This bar is the upper end of the sliding part of a desk trestle: it ties two upright posts together and carries one end of a loose glass top. From the bar's middle, the posts stand at 320 mm to each side; they are steel tubes, 25 mm across, and must stay parallel. Straight above each lies a self-adhesive pad, 50 mm across the bar and 20 mm along it, that presses down with up to 334 N. Each post has a 6.5 mm vent, centred 10 mm below its top, that has to open into a hollow, since the assembly is dipped upright in treatment baths. The ends are closed by 1.5 mm plates. There is room for 30 mm in height and 750 mm in length, and the bar may weigh 1.4 kg. The workshop makes 2,000 a year, and can't machine the part once the posts are on.

Pads 50 mm long need a flat face of at least that width, and the vents need a hollow: stock box tube in S235, 60 x 20 x 1.5 mm, gives 56 mm of flat. Sawn to 697 mm it weighs about 1.25 kg; a 2 mm wall would come to over 1.6 kg.

Each post goes through a 25.2 mm socket, milled in the lower wall only, and butts against the inside of the upper wall. The upper face stays whole for the pad, and the load passes from pad to post through one wall, so the bar hardly bends. The 0.2 mm of play lets a jig set the posts parallel before they are welded round.

The posts' vents end up inside the bar. Two 5 mm holes in the underside, one near each end, drain it.

The part in FreeCAD (millimetres):

```python
"""Top bar."""

import FreeCAD as App
import Part
from FreeCAD import Vector

WALL = 1.5
CORNER_R = 2
RAIL_W, RAIL_H, RAIL_L = 60, 20, 700  # the bar, over its end plates
CAP_T = 1.5
DRAIN_D = 5  # vents for welding and plating; the bar hangs in the baths with its underside down
DRAIN_X, DRAIN_IN = 20, 8  # at both ends of the underside
POST_Y = 320
SOCKET_D = 25.2  # in the top bar's lower wall
TUBE_L = RAIL_L - 2 * CAP_T
DRAINS = [(s * DRAIN_X, s * (TUBE_L / 2 - DRAIN_IN)) for s in (-1, 1)]
SEATS = [(0, -POST_Y), (0, POST_Y)]


def rounded_bar(width, height, radius):
    bar = Part.makeBox(width, TUBE_L, height, Vector(-width / 2, -TUBE_L / 2, -height / 2))
    long_edges = [e for e in bar.Edges if e.BoundBox.YLength > TUBE_L / 2 and e.BoundBox.XLength < 1 and e.BoundBox.ZLength < 1]
    return bar.makeFillet(radius, long_edges)


def lower_holes(points, diameter):
    return [Part.makeCylinder(diameter / 2, RAIL_H, Vector(x, y, -RAIL_H)) for x, y in points]


def make_rail_tube():
    """The drained tube that the bar starts from."""
    outer = rounded_bar(RAIL_W, RAIL_H, CORNER_R)
    inner = rounded_bar(RAIL_W - 2 * WALL, RAIL_H - 2 * WALL, CORNER_R - WALL)
    drains = lower_holes(DRAINS, DRAIN_D)
    return outer.cut(inner).cut(drains)


sockets = lower_holes(SEATS, SOCKET_D)

result = make_rail_tube().cut(sockets)
Part.show(result)
```
